- Two of these, one above the other, carry the brush deck of a floor scrubber and keep it level as it rises and sinks.
- Datum: the frame pivot; x toward the deck pivot.
- Pivots: 10 mm pins at x = 0 and x = 105. At each, a pair of upright lugs reaches 15 mm fore and aft of the pin; their outer faces are 54 mm apart.
- Lift: on the lower link an actuator pulls on a third pin at x = 75. Its rod, 20 mm across, rises midway between the lugs and passes the upper link too.
- Each pin turns in flanged bronze bushes, 12 mm outside, with flanges 1.7 mm thick.
- Motion: 19.5° up and down from level.
- Load: 750 N from the actuator if the deck jams.
- Constant spray of water and detergent.
- 4,000 a year, ideally one design for both places.

The link has to straddle the lugs and let a rod through its middle, so it is a channel: two cheeks joined by a short web. It is laser-cut and bent from 4 mm stainless 304, which needs no coat in the spray.

The cheeks stand 58 mm apart inside. That leaves 2 mm beside each lug, for a 1.7 mm bush flange. The bush seats are reamed to 12 mm. Both links get the hole at 75 mm, so one part serves both places.

The web runs only from 26 to 52 mm and lies above the pin line. Tilted fully up, its near corner comes to x = 16.5, clear of the lug at 15. Tilted down, its far corner reaches 57, and the rod begins at 61.

A jammed deck puts 536 N on the far pin. At the actuator's hole that bends the two 24 mm cheeks by 536 × 30 / 672 = 24 MPa.

CAD program (FreeCAD, mm):

```python
"""Deck link. A channel about its pivot on the frame."""

import FreeCAD as App
import Part
from FreeCAD import Vector

RIGHT = Vector(0, 1, 0)

LIFT = 70
DECK_STROKE = 50  # the actuator works on the lower link, part of the way along it
LINK_L = 105
LINK_WEB = (26, 52)
ROD_ARM = LINK_L * DECK_STROKE / LIFT
CHEEK_Y = 29
CHEEK_T = 4
CHEEK_H = 24
WEB_TOP = 24
BUSH = (12, 18, 1.7)


def rounded_block(half_width, top, r):
    """A block the length of the web, standing on z = 0, with its two upper long edges rounded."""
    block = Part.makeBox(LINK_WEB[1] - LINK_WEB[0], 2 * half_width, top, Vector(LINK_WEB[0], -half_width, 0))
    edges = [e for e in block.Edges
             if abs(e.CenterOfMass.z - top) < 0.01 and abs(abs(e.CenterOfMass.y) - half_width) < 0.01]
    return block.makeFillet(r, edges)


def cheek(y):
    """A round-ended side plate from y to y + CHEEK_T."""
    r = CHEEK_H / 2
    outline = Part.Wire([
        Part.LineSegment(Vector(0, y, -r), Vector(LINK_L, y, -r)).toShape(),
        Part.Arc(Vector(LINK_L, y, -r), Vector(LINK_L + r, y, 0), Vector(LINK_L, y, r)).toShape(),
        Part.LineSegment(Vector(LINK_L, y, r), Vector(0, y, r)).toShape(),
        Part.Arc(Vector(0, y, r), Vector(-r, y, 0), Vector(0, y, -r)).toShape(),
    ])
    return Part.Face(outline).extrude(RIGHT * CHEEK_T)


# the inside radius of the bends is one thickness
web = rounded_block(CHEEK_Y + CHEEK_T, WEB_TOP, 2 * CHEEK_T).cut(
    rounded_block(CHEEK_Y, WEB_TOP - CHEEK_T, CHEEK_T))
link = web.multiFuse([cheek(-CHEEK_Y - CHEEK_T), cheek(CHEEK_Y)]).removeSplitter()
for x in (0, ROD_ARM, LINK_L):
    link = link.cut(Part.makeCylinder(BUSH[0] / 2, 80, Vector(x, -40, 0), RIGHT))

result = link
Part.show(result)
```
